A robot listens through the top of its head, and this removable piece of the crown carries its microphone board. Measure down from the crown's highest point and back from the seam between face and rear shell. The rear shell's opening is 72.14 mm wide at the seam, narrows by 0.94 mm, and ends 22.1 mm back with round corners; grooves beside it, 2 mm high, lie 4.55 to 6.55 mm down at the seam, run 17 mm back from it and have floors 40.35 mm from the middle; top, bottom and floor each draw in by 0.18 mm toward the rear. The face closes the seam afterwards. The board, 66 x 20 x 1.2 mm, has its upper face 5.5 mm down, four sound ports 19 mm apart in a row 11 mm back, and 1.9 mm screws 19 mm to each side of the middle. Foam rings 3 mm thick seal the ports and want 30% squeeze. A 50 g hat may rest on top; 10,000 a year.

Screws in the crown would show, so I let the piece slide in from the seam and be trapped by the face. It has a tongue on each side, 1.5 mm thick, in the 2 mm groove. The tongues stop 0.85 mm short of the groove floors at the seam, and 0.68 mm at their rear ends. That leaves room for the stub of the gate, which I put on a tongue, where nobody sees it.

With plain tongues the piece would lie loose: each tongue has 0.25 mm of air above and below it at the seam, and 0.08 mm at its rear end. The front edge could so sink 0.25 mm below the face, and the piece could rattle beside its own microphones. Each tongue therefore has a pointed ridge across its top and another across its underside, 0.3 mm high and 2 mm behind the seam. The air there is 0.23 mm, so the groove flattens each ridge by about 0.07 mm and grips the piece.

The material is white ABS like a shell's, and the top follows the head's curve so that the joint is only a fine line of about 0.14 mm at the sides. A hat of 0.5 N is no load for it.

Underneath, a recess 2.9 mm deep leaves a roof 3.4 mm thick at the middle of the seam, about 3 mm over the microphones and about 2 mm at the rear corners. Its ceiling is 2.1 mm above the board, so the foam rings are squeezed from 3 mm by the 30% asked, and each microphone hears only its own hole. These holes are 1.5 mm wide. Two bosses set the board's height and take its screws.

The model, in FreeCAD:

```python
"""Microphone cover. The piece of the crown that carries the microphones.
z runs up from the head's middle height, with the crown's highest point at 46; y runs to the rear, with the seam at -15."""

import math
import FreeCAD as App
import Part
from FreeCAD import Vector

UP = Vector(0, 0, 1)
PLATE = 2.0  # inner mouldings
DRAFT, PIN_DRAFT = 1.0, 0.6
SEAM_GAP = 0.2
TINY_PILOT = 1.5
TINY_BOSS = 4.0
HEAD_HALF_W = 73.6
HEAD_HALF_H = 46.0
HEAD_SEAM = -15.0
HEAD_FULL = (4.0, 4.1)
BACK_FORM = (56.5, 3.0, (5.6, 4.4, 1.9))
COVER_HALF, COVER_REAR, COVER_Z = 36.0, 7.0, 42.6
TONGUE_X, TONGUE_Z = 40.0, (39.7, 41.2)
TONGUE_END = TONGUE_X - 0.5  # the tongues stop short of their grooves' floors, which leaves room for the gate's stub
RIDGE_H, RIDGE_Y = 0.3, HEAD_SEAM + 2  # a pointed ridge above and below each tongue takes up its play; the groove flattens it by 0.07
RIDGE_BAR = ((TONGUE_Z[1] - TONGUE_Z[0]) / 2 + RIDGE_H) / math.sqrt(2)  # half the side of a square bar that lies on edge through a tongue, and makes both its ridges
MIC_Y = -4.0
MIC_X = (-28.5, -9.5, 9.5, 28.5)
MIC_SCREW_X = 19.0
MIC_Z = 40.5


def slope(degrees):
    return math.tan(math.radians(degrees))


def peg(at, way, d, length, draft=PIN_DRAFT):
    """A boss or core pin, d across at its start, that widens along way."""
    return Part.makeCone(d / 2, d / 2 + length * slope(draft), length, at, way)


def bore(at, way, d, length):
    return Part.makeCylinder(d / 2, length, at, way)


def brick(x0, x1, y0, y1, z0, z1):
    return Part.makeBox(x1 - x0, y1 - y0, z1 - z0, Vector(x0, y0, z0))


def ring_points(count, full):
    """Points of a rounded square of half-width 1; full holds for the lower and the upper half."""
    turns = [2 * math.pi * k / count for k in range(count)]
    powers = [full[math.sin(t) > 0] for t in turns]
    reach = [(abs(math.cos(t)) ** n + abs(math.sin(t)) ** n) ** (-1 / n) for t, n in zip(turns, powers)]
    return [(r * math.cos(t), r * math.sin(t)) for r, t in zip(reach, turns)]


def closed_curve(points):
    curve = Part.BSplineCurve()
    curve.interpolate(Points=points, PeriodicFlag=True, Parameters=[float(k) for k in range(len(points) + 1)])
    return Part.Wire([curve.toShape()])


def even_steps(curve, count):
    """count values from 0 to 1 that lie evenly along curve(value), a tuple of sizes."""
    fine = [(1 - math.cos(math.pi * k / 600)) / 2 for k in range(601)]
    run = [0.0]
    for a, b in zip(fine, fine[1:]):
        run.append(run[-1] + math.dist(curve(a), curve(b)))
    return [min(zip(fine, run), key=lambda pair: abs(pair[1] - run[-1] * k / (count - 1)))[0] for k in range(count)]


def head_ring(y, side, crown, chin):
    return closed_curve([Vector(side * x, y, (crown if z > 0 else chin) * z) for x, z in ring_points(40, HEAD_FULL[::-1])])


def head_skin(form, past=0.0):
    """The face or the back of the head, from the seam (or so far past it) to its end."""
    depth, power, fullness = form
    way, length, last = math.copysign(1, depth), abs(depth), 0.008

    def row(v):
        run = -past + (length * (1 - last) ** (1 / power) + past) * v
        left = 1 - (max(run, 0) / length) ** power
        halves = [(half - run * slope(DRAFT)) * left ** (1 / n) for half, n in zip((HEAD_HALF_W, HEAD_HALF_H, HEAD_HALF_H), fullness)]
        return (HEAD_SEAM + way * run, *halves)

    return Part.makeLoft([head_ring(*row(v)) for v in even_steps(row, 17)], True, False, False, 8)


def cover_outline(z, inset=0.0):
    """Plan of the microphone cover; it narrows a little toward the rear."""
    front, radius = HEAD_SEAM + SEAM_GAP, 5
    lean = math.atan2(0.5, COVER_REAR - front)
    middle = (math.pi / 2 + lean) / 2
    # centre of the rounded rear corner
    cx = COVER_HALF - 0.5 - radius * math.tan((math.pi / 2 - lean) / 2)
    cy = COVER_REAR - radius
    r = radius - inset
    corner = (COVER_HALF - inset * (math.tan(lean) + 1 / math.cos(lean)), front + inset)
    arc = [(cx + r * math.cos(t), cy + r * math.sin(t)) for t in (lean, middle, math.pi / 2)]
    a, b, c, d = [Vector(x, y, z) for x, y in (corner, *arc)]
    e, f, g, h = [Vector(-x, y, z) for x, y in (corner, *arc)]
    return Part.Wire([
        Part.makeLine(e, a),
        Part.makeLine(a, b),
        Part.Arc(b, c, d).toShape(),
        Part.makeLine(d, h),
        Part.Arc(h, g, f).toShape(),
        Part.makeLine(f, e),
    ])


cover = Part.makeLoft([cover_outline(TONGUE_Z[0]), cover_outline(TONGUE_Z[0] + 8, 8 * slope(PIN_DRAFT))], True, True)
cover = cover.common(head_skin(BACK_FORM, 1.0))

# the hollow below the plate, open to the front and the rear
low = COVER_HALF - PLATE - 0.2
high = low - (COVER_Z - TONGUE_Z[0]) * slope(DRAFT)
y0, y1 = HEAD_SEAM - 2, COVER_REAR + 2
hollow = Part.Face(Part.makePolygon([
    Vector(-low, y0, TONGUE_Z[0]),
    Vector(low, y0, TONGUE_Z[0]),
    Vector(high, y0, COVER_Z),
    Vector(-high, y0, COVER_Z),
    Vector(-low, y0, TONGUE_Z[0]),
]))
cover = cover.cut(hollow.extrude(Vector(0, y1 - y0, 0)))

for side in (-1, 1):
    x0, x1 = sorted((side * (COVER_HALF - 1), side * TONGUE_END))
    tongue = brick(x0, x1, HEAD_SEAM + 0.5, COVER_REAR - 5.3, *TONGUE_Z)
    ridges = brick(x0, x1, -RIDGE_BAR, RIDGE_BAR, -RIDGE_BAR, RIDGE_BAR)
    ridges.rotate(Vector(0, 0, 0), Vector(1, 0, 0), 45)
    ridges.translate(Vector(0, RIDGE_Y, sum(TONGUE_Z) / 2))
    screw = Vector(side * MIC_SCREW_X, MIC_Y, MIC_Z)
    cover = cover.fuse(tongue).fuse(ridges).fuse(peg(screw, UP, TINY_BOSS, COVER_Z - MIC_Z)).removeSplitter()
    cover = cover.cut(bore(screw, UP, TINY_PILOT, 4.3))

for x in MIC_X:
    cover = cover.cut(bore(Vector(x, MIC_Y, MIC_Z), UP, 1.5, 8))

result = cover.removeSplitter()
Part.show(result)
```
